Customers of a small outdoor rover fix their own instruments, 11.3 kg in all, on a pair of these, and must be able to place them anywhere along at least 450 mm without drilling. Each lies lengthwise on a 3 mm deck that is flat for 553 mm, and is held by M6 screws from below at 200 mm ahead of the middle and 30 and 200 mm behind it. On top, a receiver's stand is held by M6 bolts 43 and 99 mm behind the middle, which may pull with 250 N; 100 pieces a year.

"Anywhere, without drilling" calls for a continuous slot, and a stock 1 inch T-slot profile in 6063-T6 has one on every side. An extrusion of our own would need a die that 100 pieces a year can't repay. The profile is sawn to 508 mm, which leaves 22.5 mm of flat deck at each end, and clear anodised for outdoor use.

The section is 25.4 mm square with 6.5 mm slots for M6 nuts. The bottom slot takes the deck's screws, the top one the receiver's stand, the left rail's inner one a thin aerial, and the rest is free for instruments, so no hole is drilled in it. The lips are 2.2 mm thick; a 250 N pull on a 20 mm long nut shears them by about 3 MPa. Bending asks more of them: they stand out 3.9 mm, and with 125 N at the edge of each it comes to about 30 MPa, where 6063-T6 bears at least 170 MPa before it yields.

The model, in OpenSCAD:

```openscad
// Rail.

$fn = 96;

RAIL = 25.4;
RAIL_L = 508;
SLOT_W = 6.5;
SLOT_LIP = 2.2;
SLOT_ROOM = 14.3;
RAIL_CORE = 9;
RAIL_WEB = 2.2;
RAIL_BORE = 5.2;
RAIL_CORNER = 1.5;
RAIL_LINE = 0.8;
RAIL_LINE_AT = 8;

eps = 0.01;

module slot_section() {
    half = RAIL / 2;
    under_lip = RAIL / 2 - SLOT_LIP;
    floor_at = RAIL_CORE / 2;
    web = RAIL_WEB / sqrt(2);
    flank = [
        [half + eps, SLOT_W / 2],
        [under_lip, SLOT_W / 2],
        [under_lip, SLOT_ROOM / 2],
        [SLOT_ROOM / 2 + web, SLOT_ROOM / 2],
        [floor_at, floor_at - web]
    ];
    polygon(concat(
        flank,
        [for (i = [len(flank) - 1 : -1 : 0]) [flank[i][0], -flank[i][1]]]
    ));
}

module rail_section() {
    difference() {
        offset(r = RAIL_CORNER)
            square(RAIL - 2 * RAIL_CORNER, center = true);
        circle(d = RAIL_BORE);
        for (a = [0 : 90 : 270])
            rotate(a) {
                slot_section();
                for (y = [RAIL_LINE_AT, -RAIL_LINE_AT])
                    translate([RAIL / 2, y])
                        circle(d = RAIL_LINE, $fn = 4);
            }
    }
}

module rail() {
    rotate([90, 0, 0])
        linear_extrude(height = RAIL_L, center = true)
            rail_section();
}

rail();
```
